Two stations of a kinetic sculpture have crank journals on one line, with their ends facing each other 400 mm apart. This part carries the rotation between them through two 15 mm long couplings with 4.5 mm square bores, each of which grips 7 mm of either side. Both ends must hold the same angle. To take a station out, a coupling must slide right back off the journal. Torque is up to 0.4 N m in running and 4.5 N m if the mechanism is blocked, at 15 rpm. The floor of the hull lies 8 mm below the axis. It runs in view, in dry air; 48 are needed a year.

A bright 6 mm bar needs no turning along its length, and it leaves 5 mm above the hull's floor. At 398 mm long it has 1 mm to each journal.

The squares settle the steel. Across 4.47 mm flats, 4.5 N m gives 4,500 / (0.208 × 4.47³) = 242 MPa in torsion, which 42CrMo4 takes without yielding. In running, the twist over the whole length is about 1 degree, so the two stations keep step.

Each square is 16 mm long although only 7 mm carries load: the coupling moves back 8 mm to clear the journal, and then covers 15 mm. Both squares are milled together, a side at a time, so they stay in line. The ends are tapered by 1.1 mm to find the bore, and the shaft is nickel-plated.

The model, in CadQuery:

```python
"""Line shaft."""

import cadquery as cq

STATION = 450  # from one pair of wings to the next
SLIP = 0.03  # off a square that slides in a coupling's bore
SHAFT_D, SHAFT_SQUARE, SHAFT_LEAD, SHAFT_GAP = 6, 4.5, 1.1, 1
COUPLING_AT = 18
COUPLING_L = 15
COUPLING_GRIP = (COUPLING_L - SHAFT_GAP) / 2
SHAFT_AT = COUPLING_AT + COUPLING_GRIP + SHAFT_GAP
SHAFT_L = STATION - 2 * SHAFT_AT
SHAFT_SQUARE_L = COUPLING_L + SHAFT_GAP  # a coupling slides right back onto it, which frees the station
SHAFT_END = (SHAFT_SQUARE - SLIP, SHAFT_SQUARE_L)


def square_cut(flats, length):
    """What the mill takes off a round end at z = 0, to leave a drive square."""
    return cq.Workplane("XY").circle(flats).rect(flats, flats).extrude(length)


shaft = (
    cq.Workplane("XY")
    .circle(SHAFT_D / 2)
    .extrude(SHAFT_L)
    .faces("<Z or >Z")
    .edges()
    .chamfer(SHAFT_LEAD)
)
waste = square_cut(*SHAFT_END)

result = shaft.cut(waste).cut(waste.translate((0, 0, SHAFT_L - SHAFT_SQUARE_L)))
```
